Hold down a 3.1 kg lithium pack inside a rover's equipment box. The pack is 90 mm long, 210 wide and 80 high. Its middle is the datum, and the face on which your part lands is height 0. The pack's underside is at +2 and its top at +82 mm.

Four M3 threads are waiting at ±20 mm along the pack and ±119 mm across it. Foam, 3 mm thick, is stuck over the top and down both ends of the 210 mm width; it should be squeezed to 2 mm. A separate tray stops the pack in the other direction.

Rough ground throws the pack up with 3 g. The team changes packs in a tent with one small key. Two of these a year.

A bent strap over the top does the whole job and comes away with four screws. It is 1.5 mm 5052-H32, an alloy that bends without cracking, cut by laser and folded on the brake.

The foam sets the inside. Across, 210 + 2 × 2 = 214 mm; in height, 82 + 2 = 84 mm. That squeezes the 3 mm foam to 2 mm all round, so the pack cannot rattle.

At 3 g the pack pushes up with 3.1 × 9.81 × 3 = 91 N. Taken as a beam resting on its two legs, the top is bent by 91 × 0.214 / 8 = 2.4 N m. With 60 mm of width its section modulus is 22.5 mm³, so it sees 108 MPa, against a yield of about 190.

The 60 mm width also leaves 10 mm beyond the holes. The feet run 19 mm outward, which keeps the screw heads clear of the bends.

The model, in CadQuery:

```python
"""Battery strap."""

import cadquery as cq

CLEAR = {3: 3.4, 4: 4.5, 5: 5.5, 6: 6.6, 8: 9}  # clearance holes of metric screws, by thread size
BATTERY = (90, 210, 80)
SHEET, BEND_R = 1.5, 1.5
STRAP_W, STRAP_FOOT, STRAP_SCREWS = 60, 20, (40, 238)
PAD_SQUEEZED = 2

STRAP_INSIDE = (BATTERY[1] / 2 + PAD_SQUEEZED, BATTERY[2] + 2 * PAD_SQUEEZED)

half, high = STRAP_INSIDE
outer, top = half + SHEET, high + SHEET
end = half + SHEET / 2 + STRAP_FOOT

strap = (
    cq.Workplane("YZ")
    .polyline([
        (-end, 0), (-half, 0), (-half, high), (half, high), (half, 0), (end, 0),
        (end, SHEET), (outer, SHEET), (outer, top), (-outer, top), (-outer, SHEET), (-end, SHEET),
    ])
    .close()
    .extrude(STRAP_W / 2, both=True)
)

# inside and outside of each bend
for y, z, radius in (
    (half, high, BEND_R),
    (outer, SHEET, BEND_R),
    (outer, top, BEND_R + SHEET),
    (half, 0, BEND_R + SHEET),
):
    for side in (-1, 1):
        strap = strap.edges(cq.selectors.NearestToPointSelector((0, side * y, z))).fillet(radius)

screws = cq.Workplane("XY").rarray(*STRAP_SCREWS, 2, 2).circle(CLEAR[3] / 2).extrude(SHEET)
strap = strap.cut(screws)

result = strap
```
